Please design the metal core of a small vacuum suction cup. It hangs from a robot's tool plate, carries a rubber cup and passes the vacuum between them.

Datum: the shoulder facing the plate, z = 0, up positive.

- **Plate:** M5-6H port, 5 mm deep, its face at z = 1.1 when tight.
- **Seal on the shoulder:** steel-rimmed, foot 7.4 mm across. Its rubber lip, 4.2 mm bore and 0.8 mm high, must be caught below the thread.
- **Cup:** its neck, 7 mm across, bears upward at z = -7. Its socket is 3.1 mm across down to z = -9.7, then 4.1 mm down to z = -12.6, with a 2 mm throat below. It must push on, seal without glue, and hold 13.5 N.

Keep metal above z = -12. Tightening is by open spanner to 1.5 N m, which clamps with 1,000 to 1,500 N. The part may weigh 2.5 g. It works indoors with light oil. We need 50,000 a year.

The mass limit rules out brass, which would weigh about 4.3 g in this shape. 6061-T6 weighs 1.4 g. The part is turned from both ends of 8 mm square bar, whose own faces become the spanner flats.

The shoulder is a 7.9 mm boss, so the seal's whole foot is supported. Above it a 4 mm relief with a 1 mm floor takes the seal's 0.8 mm lip and lets the threading tool run out. This is the weakest section. With the 2 mm bore it has 9.4 mm², so 1,500 N gives 159 MPa before torsion, against a yield of 240 MPa. The stud is 4.5 mm long and enters the port by 3.4 mm.

Below the square, a 3.6 mm shank stretches the 3.1 mm socket by 16% to grip and seal. A 4.6 mm barb with its shoulder at z = -9.5 carries the pull. A cone of 30 degrees a side leads it in, and the end stops at z = -11.

The part in CadQuery (millimetres):

```python
"""Fitting."""

from math import ceil, radians, tan
import cadquery as cq

BORE_D = 2  # air passage
THREAD_D = 5  # ISO 261 M5 x 0.8, right-hand, for an M5 pneumatic port
PITCH = 0.8
FLANK = 30  # ISO 68-1 basic profile
ROOT_W = PITCH / 4
CREST_W = PITCH / 8
STUD_L = 4.5  # about 3 of it engages in the port
TIP_D = 3.9
TIP_ANGLE = 30  # lead chamfer, from the tip's face
RELIEF_D = 4
RELIEF_W = 1  # its floor; a 45 degree flank leads up to the thread
BOSS_D = 7.9
BOSS_H = 0.5
FLATS = 8  # ISO 272, for an 8 mm open spanner
CORNERS_D = 10.7
SQUARE_H = 6.5
CORNER_CHAMFER = 0.2  # under the square
EDGE = 0.1  # break on the other turned edges
ROOT_R = 0.2  # inside corners
SINK_D = 2.3  # both mouths of the bore
SPIGOT_D = 3.6
SPIGOT_L = 4
BARB_D = 4.6
BARB_L = 1.5
BARB_LEAD = 30  # degrees a side
NOSE_D = 3.2  # the spigot's end
BODY_H = BOSS_H + SQUARE_H
TIP_CHAMFER = (THREAD_D - TIP_D) / 2 * tan(radians(TIP_ANGLE))
THREAD_DEPTH = (PITCH - ROOT_W - CREST_W) / 2 / tan(radians(FLANK))
THREAD_END = RELIEF_W + (THREAD_D - RELIEF_D) / 2
RUN_OUT = PITCH  # the thread's groove ends in the relief, this far from the shoulder
NOSE_Z = -BODY_H - SPIGOT_L
BARB_Z = NOSE_Z + BARB_L
LEAD_L = (BARB_D - NOSE_D) / 2 / tan(radians(BARB_LEAD))


def thread_groove(turns):
    """The thread's groove, rising from z = 0."""
    root, mouth = THREAD_D / 2 - THREAD_DEPTH, PITCH - CREST_W / 2
    outside = root + (mouth - ROOT_W) / 2 / tan(radians(FLANK))
    helix = cq.Wire.makeHelix(PITCH, turns * PITCH, root)
    return (
        cq.Workplane("XZ")
        .polyline([(root, -ROOT_W / 2), (outside, -mouth / 2), (outside, mouth / 2), (root, ROOT_W / 2)])
        .close()
        .sweep(cq.Workplane(obj=helix), isFrenet=True)
    )


# stud, relief, boss and body
fitting = (
    cq.Workplane("XZ")
    .moveTo(0, -BODY_H)
    .lineTo(CORNERS_D / 2 - CORNER_CHAMFER, -BODY_H)
    .lineTo(CORNERS_D / 2, -BODY_H + CORNER_CHAMFER)
    .lineTo(CORNERS_D / 2, -BOSS_H - EDGE)
    .lineTo(CORNERS_D / 2 - EDGE, -BOSS_H)
    .lineTo(BOSS_D / 2 + ROOT_R, -BOSS_H)
    .tangentArcPoint((BOSS_D / 2, -BOSS_H + ROOT_R), relative=False)
    .lineTo(BOSS_D / 2, -EDGE)
    .lineTo(BOSS_D / 2 - EDGE, 0)
    .lineTo(RELIEF_D / 2 + ROOT_R, 0)
    .tangentArcPoint((RELIEF_D / 2, ROOT_R), relative=False)
    .lineTo(RELIEF_D / 2, RELIEF_W)
    .lineTo(THREAD_D / 2, THREAD_END)
    .lineTo(THREAD_D / 2, STUD_L - TIP_CHAMFER)
    .lineTo(TIP_D / 2, STUD_L)
    .lineTo(0, STUD_L)
    .close()
    .revolve(360, (0, 0, 0), (0, 1, 0))
)

# spanner flats: the faces of the square bar
bar = cq.Workplane("XY", origin=(0, 0, -BODY_H)).rect(FLATS, FLATS).extrude(BODY_H + STUD_L)
fitting = fitting.intersect(bar)

# barbed spigot that carries the cup
spigot = (
    cq.Workplane("XZ")
    .polyline(
        [
            (0, NOSE_Z),
            (NOSE_D / 2, NOSE_Z),
            (BARB_D / 2, NOSE_Z + LEAD_L),
            (BARB_D / 2, BARB_Z - EDGE),
            (BARB_D / 2 - EDGE, BARB_Z),
            (SPIGOT_D / 2, BARB_Z),
            (SPIGOT_D / 2, -BODY_H),
            (0, -BODY_H),
        ]
    )
    .close()
    .revolve(360, (0, 0, 0), (0, 1, 0))
)
fitting = (
    fitting.union(spigot)
    .edges(cq.selectors.NearestToPointSelector((0, 0, -BODY_H)))
    .fillet(ROOT_R)
)

# air passage
fitting = fitting.faces(">Z").workplane(origin=(0, 0, 0)).cskHole(BORE_D, SINK_D, 90)
fitting = fitting.faces("<Z").workplane(origin=(0, 0, 0)).cskHole(BORE_D, SINK_D, 90)

# thread
groove = thread_groove(ceil(STUD_L / PITCH)).translate((0, 0, RUN_OUT))
result = fitting.cut(groove)
```
